- Design the foot that carries the mouth end of a 12 kg fuse canister on its mounting face, 70 mm below the canister's axis.
- Datum: the canister's axis, and the rear edge of a steel band round its mouth. Lengths run forward from that edge.
- Band: 53.8 mm outer radius, from 0 to 25 mm. The foot carries it from below.
- Two latch cheeks, 3 mm thick, have inner faces 53.8 mm either side of the axis. Their lower edges lie 25 mm below the axis from −10 to 15 mm. From 17 to 47 mm, legs reach down to 67 mm below it. Foot, band and cheeks become one rigid unit.
- Bolts: two M10, 140 mm apart, with 20 mm washers. Their row lies at 42 ± 8 mm.
- Worst load: 2,224 N forward along the axis, if this foot takes it all.
- Width available: 240 mm.
- Flooded vaults, −30 to +65 °C; 1,500 a year.

Two flat pieces of 304, laser cut and welded together, give a base 8 mm thick for the bolts and a 3 mm upright to carry the band. They weld to band and cheeks, and need no die at 1,500 a year.

The upright has a 53.8 mm radius saddle that fits the band. It is 113.6 mm wide, to the cheeks' outer faces, and stops 25 mm below the axis, so the cheeks' lower edges rest on it.

The upright can't take the forward pull alone. Bent flatwise, its root would see 2,224 × 62 / (113.6 × 3² / 6) = 809 MPa, against a yield near 205 MPa. The base therefore runs forward under the cheeks' legs, which stand on it edgewise to the pull and brace the upright.

The base is thicker than the upright because this foot may take the whole pull. With the bolts at 50 mm, the tipping moment bends the base across the slots at the legs' front edge. One 3 mm sheet, bent to make both base and upright, would save a weld but see 2,224 × 70 / ((164 − 2 × 12) × 3² / 6) = 741 MPa there, 3.6 times yield. At 8 mm the base sees 2,224 × 70 / (140 × 8² / 6) = 104 MPa, about half of yield.

To keep the 70 mm, the base's top lies 62 mm below the axis. The cheeks' designer is therefore asked to end the legs there instead of at 67 mm, 5 mm shorter, and the assembly's designer is asked for bolts 5 mm longer.

The base is 164 mm long, 2 mm past the washers at each end. Its slots are 38 by 12 mm and let an M10 bolt sit anywhere from 25 to 53 mm, which covers the 34 to 50 mm asked. The base runs from 8 to 64 mm, and the upright stands on it from 8 to 11 mm, flush with its rear edge.

The model, in OpenSCAD:

```openscad
// Mouth foot. The origin is on the canister's axis, 39 mm forward of the
// band's rear edge; x runs rearward and z up.

$fn = 96;

body_r = 51;
squeeze = 0.2;
thick = 3;
base_thick = 8;  // carries the whole pull with the bolts at 50 mm
corner_r = 2;
band_r = body_r - squeeze;
foot_drop = 70;
foot_length = 164;
foot_width = 56;
foot_front = 25;  // from the slots' middle to the front edge
bolt_y = 70;
slot_length = 38;
slot_width = 12;
cheek_y = band_r + thick;
cheek_drop = 25;

web_half = cheek_y + thick;
web_root = base_thick - foot_drop;
eps = 0.01;

module slot(length, width) {
    hull()
        for (side = [-1, 1])
            translate([side * (length - width) / 2, 0])
                circle(d = width);
}

module foot_base() {
    difference() {
        offset(r = corner_r)
            offset(delta = -corner_r)
                translate([-foot_front, -foot_length / 2])
                    square([foot_width, foot_length]);
        for (y = [-bolt_y, bolt_y])
            translate([0, y])
                slot(slot_length, slot_width);  // M10 or 3/8 in bolts, 140 apart
    }
}

// The upright of a foot, about the canister's axis.
module foot_web(saddle_r, top) {
    difference() {
        translate([-web_half, web_root - eps])  // runs into the base
            square([2 * web_half, top - web_root + eps]);
        circle(r = saddle_r, $fn = 256);
    }
}

// Two flat pieces, welded; the upright is flush with the base's rear edge.
union() {
    translate([0, 0, -foot_drop])
        linear_extrude(height = base_thick)
            foot_base();

    translate([foot_width - foot_front - thick, 0, 0])
        rotate([90, 0, 90])
            linear_extrude(height = thick)
                foot_web(band_r + thick, -cheek_drop);
}
```
